Flat trays of up to 5 kg will ride on a 372 mm wide conveyor belt, and this part supports the belt between its two 48 mm rollers. Measured from midway between the roller axes, which lie at ±222 mm, the belt's underside runs 24 mm up and its return side 24 mm down; one roller can move 6 mm inward; the side plates stand 386 mm apart, with 4.5 mm holes at ±135 mm along, 13 mm up and 7 mm down, and M5 screws end flush with their inner faces at ±55 mm, 10 mm up. It works dry and indoors, and one is needed a year.

A shallow tray with its flanges turned down gives a smooth top and two faces to screw to. I cut it from 1.5 mm aluminium and bend it twice.

It is 386 mm wide, to fit between the side plates. The bends take 3 mm at each edge, so 380 mm stays flat under the 372 mm belt. At 380 mm long it ends 8 mm from the rollers, and still 2 mm when one is moved fully inward. The 38 mm flanges stop 10 mm above the returning belt.

Pressed-in M4 nuts let the screws come from outside, where a spanner can't reach inside the belt. Holes of 7 mm face the ends of the M5 screws.

A 5 kg tray, spread evenly, gives 17 MPa. The sag is 1 mm with firmly held flanges and 5 mm with free ones, which I accept for light trays.

CAD program (build123d, mm):

```python
"""Belt bed."""

from build123d import *

UP = (0, 0, 1)
LEFT = (1, 0, 0)
CUT = Mode.SUBTRACT


def both(x, y):
    return [(x, y), (-x, y)]


CLINCH = {3: 4.2, 4: 5.4, 5: 6.4, 6: 8.7}
UPRIGHT_X = 210
ROLLER_D = 48
CARRIAGE_T = 8
SIDE_T = 8
SHIM_T = 1
SIDE_X = UPRIGHT_X - SHIM_T - CARRIAGE_T - SIDE_T
SIDE_BOLTS, BED_BOLTS = both(55, 10) + both(55, -18), both(135, 13) + both(135, -7)
BED_T, BED_L, BED_FLANGE = 1.5, 380, 38


def facing(point, way, x_dir=None):
    return Plane(point, x_dir=x_dir, z_dir=way).location


def at_x(points, x):
    return [(x, y, z) for y, z in points]


def boss(d, length, points=((0, 0, 0),), way=UP, mode=Mode.ADD):
    with Locations(*[facing(p, way) for p in points]):
        Cylinder(d / 2, length, align=(Align.CENTER, Align.CENTER, Align.MIN), mode=mode)


def holes(d, depth, points=((0, 0, 0),), way=UP):
    boss(d, depth, points, way, CUT)


def folded(path, t, plane):
    """Section of a strip whose left face follows path, with square bends of inside radius t."""
    path = [Vector(p) for p in path]
    ways = [(b - a).normalized() for a, b in zip(path, path[1:])]
    rights = [Vector(), *[Vector(w.Y, -w.X) * t for w in ways], Vector()]
    other = [p + a + b for p, a, b in zip(path, rights, rights[1:])]
    with BuildSketch(plane) as sketch:
        Polygon(*other, *path[::-1], align=None)
        for k in range(1, len(path) - 1):
            inner, outer = (path[k], other[k]) if ways[k - 1].cross(ways[k]).Z > 0 else (other[k], path[k])
            fillet(sketch.vertices().sort_by_distance(inner)[0], t)
            fillet(sketch.vertices().sort_by_distance(outer)[0], 2 * t)
    return sketch.sketch


top = ROLLER_D / 2
with BuildPart() as bed:
    extrude(folded([(-SIDE_X, top - BED_FLANGE), (-SIDE_X, top), (SIDE_X, top), (SIDE_X, top - BED_FLANGE)], BED_T, Plane.XZ), BED_L / 2, both=True)
    holes(CLINCH[4], 2 * SIDE_X, at_x(BED_BOLTS, -SIDE_X), LEFT)
    holes(7, 2 * SIDE_X, at_x(SIDE_BOLTS[:2], -SIDE_X), LEFT)

result = bed.part
```
